A small gear shaft in a servo takes 1.0 N·m from a wheel fixed on it and drives a larger gear at 3.2:1. It turns at up to 1,050 rpm, in grease. Heights are in mm from the top of the lower bush.

- Lower bush: bore 2.5, 3 deep below z 0; it also takes thrust on its top.
- Upper bush: bore 3.1, 3.6 deep, mouth at z 11.9. Allow 0.3 of end float.
- Driven gear: 32 teeth, module 0.4, 20°, shift −0.4, from z 2.7 to 8.1, 8.42 away.
- The wheel fixed on the shaft: bore 3.2, occupying z 8.7 to 11.6.
- Another wheel, 12.3 across, spins from z 0.3 to 2.1 with its axis 7.97 away. The shaft must clear it.

Both bushes are blind, with a 0.2 × 45° chamfer in the mouth. Annual need: 20,000.

Ten teeth of module 0.4, shifted +0.4, have a root diameter of only 3.32 mm. That is too thin to bore for a pin, so the teeth are cut on the shaft itself. It is turned and hobbed from 16MnCr5, case-hardened, and ground on both journals.

The passing wheel leaves 7.97 − 6.15 = 1.82 mm from the axis. The 5.12 mm teeth would hit it, so below them the shaft narrows to a 3.2 mm neck, which clears by 0.22 mm. The neck's lower shoulder rests on the bush, with a 0.2 mm radius in its corner.

Above the teeth, a 3.22 mm spigot takes the wheel by press and weld while both are still soft, and they are hardened together. It carries 16 × 1,000/(π × 3.22³) = 153 MPa in shear. The journals are 2.47 and 3.07 mm, with 0.03 mm of play, and stop short of the bushes' floors even when the shaft has floated up. The cone from the spigot to the upper journal is only 0.15 mm long, because one of 0.3 mm would meet the bush's bore after 0.26 mm of rise, 0.04 mm short of the float asked for. The short cone clears until 0.38 mm, or 0.35 mm when the journal lies against one side of the bore.

The model, in CadQuery:

```python
"""Second pinion, upright. Its lower end lies on z = 0, so the top of the lower bush is at z = 2.9 here."""

import math
import cadquery as cq


class Gear:
    def __init__(self, module, teeth, shift):
        self.module, self.teeth, self.shift = module, teeth, shift


class Wheel:
    def __init__(self, face, bore, hub):  # hub: the height of its thrust face
        self.face, self.bore, self.hub = face, bore, hub


class Bush:
    def __init__(self, d, length, bore):
        self.d, self.length, self.bore = d, length, bore


HIGH_SEAM = 28.8
LEAD_IN = 0.3
DECK_T = 2
SEAT_FLOOR = 1
PRESSURE_ANGLE = 20
THINNING = 0.02  # of the module, off each tooth, for backlash
SECOND_PINION = Gear(0.4, 10, 0.4)
FIRST = Wheel(1.8, 2.4, 0.3)
SECOND = Wheel(2.6, 3.2, 0.3)
THIRD = Wheel(5.4, 5, 0)
SPIGOT_PRESS = 0.02
NECK_D = 3.2
END_PLAY = 0.1
WHEEL_GAP = 0.6
RUNNING_PLAY, SHOULDER_R = 0.03, 0.2  # of the journals
CONE_L = 0.15  # from spigot to upper journal; it stays clear of the bush's bore when the shaft floats up
PIN_BUSH = Bush(6, 3.6, 3.1)
SHAFT_BUSH = Bush(4.5, 3, 2.5)


def polar(radius, degrees):
    return radius * math.cos(math.radians(degrees)), radius * math.sin(math.radians(degrees))


def tip_d(gear):
    return gear.module * (gear.teeth + 2 + 2 * gear.shift)


def root_d(gear):
    return gear.module * (gear.teeth - 2.5 + 2 * gear.shift)


DECK_Z = HIGH_SEAM - DECK_T
ISLAND_TOP = DECK_Z + SEAT_FLOOR + SHAFT_BUSH.length
THIRD_WHEEL_Z = ISLAND_TOP + FIRST.hub + FIRST.face + WHEEL_GAP


def teeth(gear):
    """The section of an involute spur gear, with a tooth on +x."""
    pitch_r, angle = gear.module * gear.teeth / 2, math.radians(PRESSURE_ANGLE)
    base_r, tip_r, root_r = pitch_r * math.cos(angle), tip_d(gear) / 2, root_d(gear) / 2
    thickness = gear.module * (math.pi / 2 + 2 * gear.shift * math.tan(angle) - THINNING)

    def half_angle(r):
        roll = math.acos(min(base_r / r, 1))
        return math.degrees(thickness / (2 * pitch_r) + math.tan(angle) - angle - math.tan(roll) + roll)

    foot_r = root_r + 0.2 * gear.module
    radii = [base_r + (tip_r - base_r) * f for f in (0, 0.12, 0.35, 0.65, 1)]
    step = 360 / gear.teeth
    outline = cq.Workplane("XY").moveTo(*polar(foot_r, -half_angle(foot_r)))
    for k in range(gear.teeth):
        mid = k * step
        rising = [polar(r, mid - half_angle(r)) for r in radii]
        falling = [polar(r, mid + half_angle(r)) for r in reversed(radii)]
        outline = (
            outline.lineTo(*rising[0])
            .spline(rising[1:], includeCurrent=True)
            .threePointArc(polar(tip_r, mid), falling[0])
            .spline(falling[1:], includeCurrent=True)
            .lineTo(*polar(foot_r, mid + half_angle(foot_r)))
            .threePointArc(polar(root_r, mid + step / 2), polar(foot_r, mid + step - half_angle(foot_r)))
        )
    return outline.close()


def spigot(sizes):
    return sizes.bore + SPIGOT_PRESS, sizes.hub + sizes.face


def journal(bush, free=0):
    """It stops short of its seat's floor, also when the gear has slid up."""
    return bush.bore - RUNNING_PLAY, bush.length + free - END_PLAY


SECOND_STEPS = [journal(SHAFT_BUSH), (NECK_D, THIRD_WHEEL_Z - ISLAND_TOP), (tip_d(SECOND_PINION), THIRD.face + WHEEL_GAP), spigot(SECOND), journal(PIN_BUSH)]


def blank_profile(steps, end=LEAD_IN):
    """Radius and height along a stepped blank, with both ends chamfered; a small step down is a cone."""
    points, z = [], 0
    for d, length in steps:
        cone = CONE_L if points and 0 < points[-1][0] - d / 2 < SHOULDER_R else 0
        points += [(d / 2, z + cone), (d / 2, z + length)]
        z += length
    (low_r, _), (high_r, _) = points[0], points[-1]
    return [(low_r - end, 0), (low_r, end), *points[1:-1], (high_r, z - end), (high_r - end, z)]


gear = SECOND_PINION
steps = SECOND_STEPS

profile = blank_profile(steps)
length = profile[-1][1]
shaft = (
    cq.Workplane("XZ")
    .polyline([(0, 0), *profile, (0, length)])
    .close()
    .revolve(360, (0, 0, 0), (0, 1, 0))
)

# A radius in each plain shoulder
roots = [min(a, b) for a, b in zip(profile, profile[1:]) if a[1] == b[1] and 2 * max(a, b)[0] < root_d(gear)]
shaft = (
    shaft.edges("%CIRCLE")
    .filter(lambda e: any(math.dist((e.radius(), e.Center().z), root) < 1e-4 for root in roots))
    .fillet(SHOULDER_R)
)

result = shaft.intersect(teeth(gear).extrude(length))
```
